Four blocks tie each wardrobe cabinet's base to the floor frame above it, one in each inner corner of the base. The corner is formed by a long board and a cross board, both 95 high, and the floor frame lies flat on their top edges.

The frame is 25 thick and already has a 2.8 mm pilot hole, 21 deep, over each corner. The hole lies 15 from the long board. From the cross board it lies 37.5 in two of the corners and 62.5 in the other two. It takes a 4 mm wood screw, which should bite 20, driven from below.

If someone shoves a full cabinet, each corner sees about 320 N sideways. It's out of sight and dry. That makes 800 a year, so I'd hate to sort lefts from rights.

The two hole positions add up to 100, and that gives the length. A block 100 long with its hole 12.5 off the middle has 37.5 on one side and 62.5 on the other, so turning it end for end suits every corner. It is 30 wide with the hole on the centre line, 15 from the long board either way round.

It is 30 high, so a 4 × 50 screw passes through and bites 20 into the frame. The hole is 4.5 with a countersink underneath.

The block is teak, glued to both boards. Against the long board the glue face is 100 × 30, so 320 N gives 0.11 N/mm². Across the screw's 2.8 mm core it gives 52 N/mm², which is light for steel.

Blocks are sawn from a square strip and drilled in a jig. Nobody sees them, so they stay bare.

The part in CadQuery (millimetres):

```python
"""Corner block."""

import cadquery as cq

SCREW_D = 4
CLEARANCE = {4: 4.5, 3.5: 4, 3: 3.4}
INSET = 25
BLOCK_L = 100
BLOCK_W = 30

corner = (
    cq.Workplane("XY", origin=(0, 0, -BLOCK_W))
    .box(BLOCK_L, BLOCK_W, BLOCK_W, centered=(True, True, False))
    .faces("<Z")
    .workplane(origin=(INSET / 2, 0, -BLOCK_W))
    .cskHole(CLEARANCE[SCREW_D], 2 * SCREW_D, 90)
)

result = corner
```
